Each shoulder of a white toy robot gets a blue armour cap, 200,000 a year in all. To save a tool, the same cap must fit left and right, turned half round about the upright.

Interfaces, outward from the torso's side along the shoulder axis, and up from it:
- The shoulder is a ball of 19 mm radius, centred 12.5 mm out, with a flat face 0.6 mm out.
- Two 3.1 mm holes in its top, 7 and 14 mm out, take the cap.
- The cap turns with the arm and must not rub on the torso.
- The arm leaves the ball below, and needs its lower half free.
- Over the right shoulder hangs a dart launcher. The caps go on after it, and there is room to lift one only about 3 mm over its seat.
- Children grip and drop the robot by its shoulders.

Half a turn swaps front and back, so a cap that is the same fore and aft fits both shoulders. The two studs and the flared brim are therefore laid out as mirror images about the middle.

The launcher rules out pressing the cap down from above. Its two 3 mm pegs enter the ball's top by 2.4 mm at most, so the cap slides in from the side, raised 2.5 mm, and drops until the pegs are in their holes. Cement holds it there.

Dome and pegs alone would not stop the cap at its height: the dome clears the ball's top by 2.1 mm, and the pegs have no shoulder. A hard grip or a fall would then bear on the cemented pegs alone. So the cap stands on two crossed ribs inside, 1 mm thick and 20 mm long: one along the shoulder axis through both pegs, one fore and aft through the outer peg. Their lower edges follow the ball, rest on it and are cemented to it. As the cap slides in, they pass more than 1 mm over the ball.

The dome is 1.7 mm thick and sits 2 mm higher than the ball, so that it reads as a separate plate. It starts 2 mm out, clear of the torso, and its hem rises on the inner side and leaves the arm free. A ridge and the brim stiffen the outer edge, where hands grip. A solid brim would be about 4 mm thick at the hem, show sink marks and cool slowly, so it is hollowed from below to a 1.7 mm wall. The hollow takes in the dome's wall behind the brim: a slot between two such walls would be only 0.6 mm wide, too thin for the mould's steel.

ABS moulded in blue needs no paint, and a scratch shows no white. The mould parts along the hem.

CAD program (CadQuery, mm):

```python
"""Shoulder cap."""

from math import acos, cos, radians, sin, tan
import cadquery as cq

KEY = 0.4  # how far bosses and ribs reach into a wall
PEG_D = 3


def polar(r, angle, about=(0, 0)):
    return about[0] + r * cos(radians(angle)), about[1] + r * sin(radians(angle))


BALL_X, BALL_R, BALL_FACE, CAP_LIFT = 12.5, 19, 0.6, 2
CAP_HEM = [(-5, 14), (1.5, 11.5), (8, 7.6), (20, 7), (30, 3.4), (42, 3.4), (42, -30), (-5, -30)]
CAP_BRIM = [(18, -14, 0), (28, -12, 4), (35.6, -5, 4), (35.6, 5, 4), (28, 12, 4), (18, 14, 0)]
CAP_STUD, CAP_PEGS, CAP_PEG_Z = (0.3, 0.56, 0.77), [(7, 0), (14, 0)], 16.6  # the way that the studs face
CAP_RIBS = [(20, 0.9), (0.9, 20)]  # they cross at the outer peg, and widen to 1 mm toward the dome


def contour(outline, height, inset):
    """The edges of a convex outline of corners (x, y, radius), drawn inward by inset."""
    points = [cq.Vector(x, y, height) for x, y, _ in outline]
    corners = []
    for k, p in enumerate(points):
        a = (p - points[k - 1]).normalized()
        b = (points[(k + 1) % len(points)] - p).normalized()
        p = p + cq.Vector(-a.y - b.y, a.x + b.x, 0) * (inset / (1 + a.dot(b)))
        if outline[k][2]:
            r, turn = max(outline[k][2] - inset, 0.2), acos(a.dot(b))
            corners.append([
                p - a * (r * tan(turn / 2)),
                p + (b - a).normalized() * (r * (1 / cos(turn / 2) - 1)),
                p + b * (r * tan(turn / 2)),
            ])
        else:
            corners.append([p])
    edges = []
    for here, ahead in zip(corners, corners[1:] + corners[:1]):
        if len(here) > 1:
            edges.append(cq.Edge.makeThreePointArc(*here))
        edges.append(cq.Edge.makeLine(here[-1], ahead[0]))
    return edges


def tiers(outline, levels):
    """An outline raised through levels (height, inset): draft, steps and chamfers."""
    rings = [contour(outline, height, inset) for height, inset in levels]
    faces = [cq.Face.makeFromWires(cq.Wire.assembleEdges(ring)) for ring in (rings[0], rings[-1])]
    for low, high in zip(rings, rings[1:]):
        for a, b in zip(low, high):
            if a.geomType() == "LINE":
                corners = [a.startPoint(), a.endPoint(), b.endPoint(), b.startPoint()]
                faces.append(cq.Face.makeFromWires(cq.Wire.makePolygon(corners, close=True)))
            else:
                faces.append(cq.Face.makeRuledSurface(a, b))
    return cq.Workplane(obj=cq.Solid.makeSolid(cq.Shell.makeShell(faces)))


def shoulder(offset):
    """The shoulder's ball, flat toward the torso."""
    r = BALL_R + offset
    bend = polar(r, 100, (BALL_X, 0))
    rim_x = BALL_FACE + 0.9 - offset
    rim = (rim_x, bend[1] - (bend[0] - rim_x) * tan(radians(10)))
    return (
        cq.Workplane("XY")
        .moveTo(BALL_X + r, 0)
        .lineTo(BALL_FACE - offset, 0)
        .lineTo(*rim)
        .lineTo(*bend)
        .threePointArc(polar(r, 50, (BALL_X, 0)), (BALL_X + r, 0))
        .close()
        .revolve(360, (0, 0, 0), (1, 0, 0))
        .rotate((0, 0, 0), (1, 0, 0), 17)
    )


def cap_dome(offset):
    return shoulder(offset).translate((0, 0, CAP_LIFT))


def cap_hem():
    return (
        cq.Workplane("XZ", origin=(0, 30, 0))
        .polyline(CAP_HEM)
        .close()
        .extrude(60)
        .edges(cq.selectors.NearestToPointSelector((8, 0, 7.6)))
        .fillet(8)
        .edges(cq.selectors.NearestToPointSelector((20, 0, 7)))
        .fillet(12)
    )


CAP_EDGE = 2

ridge = cq.Workplane("XY", origin=(25, 0, 3)).rect(3, 44).extrude(23, taper=1)
part = (
    cap_dome(1.8)
    .union(cap_dome(2.5).intersect(ridge))
    .union(tiers(CAP_BRIM, [(2, 0), (5.4, 0.2), (8.5, 3.6)]))
)

stud = (
    cq.Workplane("XZ")
    .polyline([(0, 18.5), (8.4, 18.5), (5.4, 21.5), (4.6, 21.5), (4.2, 21.2), (0, 21.7)])
    .close()
    .revolve(360, (0, 0, 0), (0, 1, 0))
    .rotate((0, 0, 0), (0, 0, 1), 17)
)
for s in (1, -1):
    way = cq.Plane(origin=(BALL_X, 0, CAP_LIFT), normal=(CAP_STUD[0], s * CAP_STUD[1], CAP_STUD[2]))
    part = part.union(cq.Workplane(obj=stud.val().moved(cq.Location(way))))

part = (
    part.cut(cap_dome(0.1))
    .cut(cap_hem())
    .cut(cq.Workplane("XY").box(100, 200, 200).translate((CAP_EDGE - 50, 0, 0)))
    .cut(tiers(CAP_BRIM, [(1, 1.65), (4.6, 1.85), (8, 5.6)]))  # hollows the brim to the dome's wall
)

pegs = cq.Workplane("XY", origin=(0, 0, CAP_PEG_Z)).pushPoints(CAP_PEGS).circle(PEG_D / 2).extrude(30 - CAP_PEG_Z)
part = part.union(pegs.intersect(cap_dome(0.1 + KEY)))

widening = 2 * 16 * tan(radians(0.6))
for length, width in CAP_RIBS:  # they rest on the ball, and set the cap's height
    rib = (
        cq.Workplane("XY", origin=(*CAP_PEGS[1], 30))
        .rect(length + widening, width + widening)
        .extrude(-16, taper=0.6)
    )
    part = part.union(rib.intersect(cap_dome(0.1 + KEY)).cut(shoulder(0)))

result = part
```
